In the base joint of a robot, a motor's pinion of 28 teeth, module 2, must turn the input of a hollow reducer 124 mm away, at up to 96 N m and 750 rpm on the driven side, in grease. Measured upward from the reducer's input face, which has a spigot of 69.96 by 4 mm and six M6 threads on an 88 mm circle, the pinion's teeth reach from -2 to 20 mm, and a ball bearing of 65 x 85 x 10 mm sits from 23 to 33 mm in a housing boss 104 mm across whose underside is at 23 mm. A standing cable pipe of 50 mm runs through the middle; yearly need is 300.

The centre distance fixes the teeth: 2 × 124 / 2 - 28 = 96. At 96 N m the tooth force is 1,000 N, which a 20 mm face carries easily in case-hardened 16MnCr5. The teeth are hobbed before hardening; only the pilot and the bearing seat are ground afterwards, because they decide how true the gear runs.

Gear and bearing journal are one piece, so one part centres on the reducer below and in the bearing above. A 71 mm shoulder lifts the bearing 3 mm clear of the teeth. The housing's boss hangs over the screw circle with only those 3 mm to spare, so the six M6 heads are sunk 7 mm deep.

The 55 mm bore leaves 2.5 mm all round the pipe. Six 25 mm windows take nearly half a kilogram out of the web and leave 10 mm of rim under the teeth.

The model, in CadQuery:

```python
"""Centre gear. Its z is measured up from the floor under the robot; the reducer's input face lies at z = 366."""

import math
import cadquery as cq

SEAT_GRIP = 0.01
CLEARANCE = 6.6  # ISO 273, M6
HEAD = 10  # ISO 4762, M6
EDGE = 0.5  # chamfer of the square outer edges


def polar(radius, angle):
    return radius * math.cos(math.radians(angle)), radius * math.sin(math.radians(angle))


# Spur teeth
MODULE, TEETH = 2, 96  # hardened as hobbed, not ground
Z0, Z1 = 366, 386
BACKLASH = 0.1
TIP = MODULE * (TEETH + 2)

BEARING_1, BEARING_1_Z = (65, 85, 10), 389  # 61813; its outer ring floats, as the reducer locates the gear
CENTRE_PILOT, PILOT_DEPTH = 70, 5
BORE, SHOULDER = 55, 71


def flipped(spots):
    """The same spots, seen from the other side."""
    return [(x, -y) for x, y in spots]


def tooth_gap():
    """The gap between two involute teeth of 20 degrees, centred on +x."""
    pitch_r, pressure = MODULE * TEETH / 2, math.radians(20)
    base_r, root_r, out_r = pitch_r * math.cos(pressure), pitch_r - 1.25 * MODULE, TIP / 2 + 0.2

    def involute(r):
        a = math.acos(base_r / r)
        return math.tan(a) - a

    def half_gap(r):
        return math.degrees((math.pi * MODULE + 2 * BACKLASH) / (4 * pitch_r) - involute(pitch_r) + involute(r))

    radii = [root_r + (out_r - root_r) * f for f in (0, 0.15, 0.4, 0.7, 1)]
    flank = [polar(r, half_gap(r)) for r in radii]
    other = flipped(flank)[::-1]
    return (
        cq.Workplane("XY", origin=(0, 0, Z0 - 0.01))
        .moveTo(*flank[0])
        .spline(flank[1:], includeCurrent=True)
        .lineTo(*other[0])
        .spline(other[1:], includeCurrent=True)
        .close()
        .extrude(Z1 - Z0 + 0.02)
        .val()
    )


tip_r, shoulder_r, seat_r = TIP / 2, SHOULDER / 2, (BEARING_1[0] + SEAT_GRIP) / 2
pilot_r, bore_r = CENTRE_PILOT / 2, BORE / 2
top, pilot_z = BEARING_1_Z + BEARING_1[2], Z0 + PILOT_DEPTH

blank = (
    cq.Workplane("XZ")
    .polyline(
        [
            (pilot_r + EDGE, Z0),
            (tip_r - EDGE, Z0),
            (tip_r, Z0 + EDGE),
            (tip_r, Z1 - EDGE),
            (tip_r - EDGE, Z1),
            (shoulder_r, Z1),
            (shoulder_r, BEARING_1_Z - EDGE),
            (shoulder_r - EDGE, BEARING_1_Z),
            (seat_r, BEARING_1_Z),
            (seat_r, top - EDGE),
            (seat_r - EDGE, top),
            (bore_r + EDGE, top),
            (bore_r, top - EDGE),
            (bore_r, pilot_z + EDGE),
            (bore_r + EDGE, pilot_z),
            (pilot_r, pilot_z),
            (pilot_r, Z0 + EDGE),
        ]
    )
    .close()
    .revolve(360, (0, 0, 0), (0, 1, 0))
)

# Clearance holes for cap screws, then the windows
drilled = (
    blank.copyWorkplane(cq.Workplane("XY", origin=(0, 0, Z1)))
    .polarArray(88 / 2, 0, 360, 6)
    .cboreHole(CLEARANCE, HEAD + 1, 7)
    .polarArray(142 / 2, 30, 360, 6)
    .hole(25)
)

# A tooth lies on +x
gap = tooth_gap()
gaps = cq.Workplane("XY").polarArray(0, 180 / TEETH, 360, TEETH).eachpoint(lambda loc: gap.moved(loc))

result = drilled.cut(gaps)
```
